The tractor's nose is a block of layers between two side plates. This is the rightmost layer, flat against the right plate; 200 a year, indoors.

Measure from the block's front lower corner, x rearward and z up. Two M3 tie screws cross the block, at (17, 6.5) and (5.5, 31.5), each in a sleeve 4 mm across. The one at (17, 6.5) comes from the left and must find its nut here: 5.5 mm across flats, 2.4 mm thick, and out of a spanner's reach once the frame is closed. The nut pulls left, against the next layer. Assembly pins of 3 mm pass at (7, 25.5) and (7, 15).

The side plate's nose is 20 mm long and 41 high with 8 mm corners. Behind x = 20 the plate is only 19 mm high, and nothing may show above it. Other parts start at x = 30.

The nut has to be held without a spanner, so the layer gets a hexagonal opening 5.6 mm across flats, right through. The next layer closes its left end and takes the screw's pull.

Plywood 7 mm thick, cut by laser, suits a flat outline with a hexagon in it. It is also more than deep enough for a 2.4 mm nut. The round holes, 4.1 mm for the sleeve and 3 mm for the pins, are drilled.

The outline follows the side plate's nose, 20 × 41 mm with 8 mm corners, except at the foot. With the nut at x = 17, a 20 mm layer would leave no more than 0.2 mm of wood behind the hexagon. I extend the foot to 24 mm, which leaves about 4 mm. It is 13 mm high and slopes back to the 20 mm line at 17 mm, so it stays hidden behind the plate.

The model, in FreeCAD:

```python
"""Nose right layer, drawn lying flat: x runs rearward, y up, and z leftward from the face on the right plate."""

import FreeCAD as App
import Part
from FreeCAD import Vector
import math

SHEET = 7  # set to each batch's measured thickness, 6.4 to 7.4; spacers between other layers keep the block's width
NUT_AF = 5.5
SLIP_FIT = 0.1
BLOCK_L = 20
BLOCK_H = 41
BLOCK_R = 8
NOSE_FOOT_L, NOSE_FOOT_H = 24, 13
NOSE_SCREWS = {-1: (17, 6.5), 1: (5.5, 31.5)}  # by the side of the head, from the block's front lower corner
NOSE_HOLES, SPARE_HOLE = [(7, 25.5), (7, 15)], 3
SLEEVE_D = 4
THROAT_R = 4


def outline(corners):
    """A face through corners (x, y, radius)."""
    points = [Vector(x, y, 0) for x, y, _ in corners]
    arcs = []
    for i, (_, _, radius) in enumerate(corners):
        corner = points[i]
        back = (points[i - 1] - corner).normalize()
        ahead = (points[(i + 1) % len(points)] - corner).normalize()
        half = back.getAngle(ahead) / 2
        setback = radius / math.tan(half)
        middle = corner + (back + ahead).normalize() * (radius / math.sin(half) - radius)
        arcs.append((corner + back * setback, middle, corner + ahead * setback))
    edges = []
    for i, (start, middle, stop) in enumerate(arcs):
        edges.append(Part.Arc(start, middle, stop).toShape())
        edges.append(Part.LineSegment(stop, arcs[(i + 1) % len(arcs)][0]).toShape())
    return Part.Face(Part.Wire(edges))


def block_layer(shape, screws, spare_holes, end):
    """A layer of the nose. The one at the left (-1) or right (1) end holds the nut of the screw from the other side."""
    part = shape.extrude(Vector(0, 0, SHEET))
    cuts = [Part.makeCylinder((SLEEVE_D + SLIP_FIT) / 2, SHEET, Vector(x, y, 0))
            for side, (x, y) in screws.items() if not end or side != -end]
    cuts += [Part.makeCylinder(SPARE_HOLE / 2, SHEET, Vector(x, y, 0)) for x, y in spare_holes]
    if end:
        x, y = screws[-end]
        corner_r = (NUT_AF + SLIP_FIT) / 2 / math.cos(math.radians(30))
        angles = [math.radians(30 + 60 * i) for i in range(6)]
        points = [Vector(x + corner_r * math.cos(a), y + corner_r * math.sin(a), 0) for a in angles]
        nut = Part.Face(Part.makePolygon(points + points[:1]))
        cuts.append(nut.extrude(Vector(0, 0, SHEET)))
    for tool in cuts:
        part = part.cut(tool)
    return part


end = 1

step = NOSE_FOOT_L - BLOCK_L
shape = outline([(0, 0, BLOCK_R), (NOSE_FOOT_L, 0, THROAT_R), (NOSE_FOOT_L, NOSE_FOOT_H, THROAT_R), (BLOCK_L, NOSE_FOOT_H + step, THROAT_R),
                 (BLOCK_L, BLOCK_H, BLOCK_R), (0, BLOCK_H, BLOCK_R)])

result = block_layer(shape, NOSE_SCREWS, NOSE_HOLES, end)
Part.show(result)
```
